A robot joint's motor sits in a tubular housing. This part closes the rear end, holds the shaft's rear bearing and carries the brake. Datum: the housing's end face, with Z into the motor.

- Housing: 71.4 mm outside, 62.04 bore, four M2 threads on a 66.7 circle at 45°.
- Bearing 17 × 23 × 4, thin-walled, from z −1 to 3. It locates the shaft against a 30 N spring at 3,030 rpm.
- Motor coils begin at z 2 and leave 45.6 mm free inside them. The rotor's hub begins at z 5.5.
- Brake: 62 mm across, front face at z −2, three M2 screws on a 57 circle at 0°, 120° and 240°, reaching 3.2 mm past that face. It holds 0.8 N m.
- Motor leads pass in a 5.5 mm bush, 27.5 mm from the axis at 270°.
- 800 a year.

Everything here is concentric except a few holes, so the part is turned from 6061 bar and then drilled and tapped.

A 2 mm flange lies on the housing's end, and a 62 mm spigot, 1.5 mm high, centres it in the bore. That leaves 0.5 mm to the coils. The plate is 3.5 mm thick inside the flange, which gives the brake's M2 screws their full 3.2 mm of thread. Each of them carries only 0.8 / 0.0285 / 3 = 9 N from the brake.

The bearing needs more depth than the plate has, so a 26 mm boss rises 1.2 mm further, inside the ring of coils. A 1 mm lip behind the bearing takes the spring's force. The seat is 0.03 mm larger than the bearing, which is bonded in, because a press fit would squeeze so thin a ring and close its raceway.

The model, in CadQuery:

```python
"""Large end shield. Z points into the motor, as in the brief, but the housing's end face lies at z = -26 here, not at 0."""

import math
import cadquery as cq

PLAY = 0.03
SHIELD_FLANGE = 2
LEAD_HOLE = 5.5
LEAD_ANGLE = 270

pilot, motor, brake, lead = 72, 62, 62, 27.5
floor, stack, winding = -2.5, 14, 3.5
core_ball = (17, 23, 4)
core_shield = 3.5

body = pilot - 0.6
shield_circle = (body + motor) / 2
brake_circle = brake - 5
stack_to = floor - 0.5 - winding
stack_from = stack_to - stack
shield_to = stack_from - winding - 0.5
shield_from = shield_to - core_shield
back = shield_from + SHIELD_FLANGE
ball_from = shield_from + 1


def polar(r, angle):
    return r * math.cos(math.radians(angle)), r * math.sin(math.radians(angle))


def broken(corners, way):
    """A turned contour (diameter, z, chamfer) with its chamfers drawn. way: 1 outside, -1 inside."""
    ends = [(corners[0][0] - way, corners[0][1]), *corners, (corners[-1][0] - way, corners[-1][1])]
    points = []
    for before, (d, z, *size), after in zip(ends, corners, ends[2:]):
        for other in (before, after) if size else ():
            points.append((d + math.copysign(2 * size[0], other[0] - d), z) if abs(other[1] - z) < 1e-6 else (d, z + math.copysign(size[0], other[1] - z)))
        points += [] if size else [(d, z)]
    return points


def shield_profile():
    """The thin rear bearing locates the shaft. It is bonded in its seat: a press would close its raceway."""
    ball, top = core_ball[1], ball_from + core_ball[2] - 0.3
    return ([(body, shield_from, 0.3), (body, back), (motor, back), (motor, shield_to, 0.3), (ball + 3, shield_to), (ball + 3, top, 0.3)],
            [(ball - 2.4, shield_from, 0.2), (ball - 2.4, ball_from), (ball + PLAY, ball_from), (ball + PLAY, top, 0.3)])


outside, inside = shield_profile()

shield = (
    cq.Workplane("XZ")
    .polyline([(d / 2, z) for d, z in broken(outside, 1) + broken(inside, -1)[::-1]])
    .close()
    .revolve(360, (0, 0, 0), (0, 1, 0))
    .copyWorkplane(cq.Workplane("XY", origin=(0, 0, shield_from)))
    .polarArray(shield_circle / 2, 45, 360, 4)
    .circle(2.2 / 2)
    .cutBlind(SHIELD_FLANGE)
    .polarArray(brake_circle / 2, 0, 360, 3)
    .circle(2 / 2)
    .cutBlind(core_shield)
    .pushPoints([polar(lead, LEAD_ANGLE)])
    .circle(LEAD_HOLE / 2)
    .cutBlind(core_shield)
)

result = shield
```
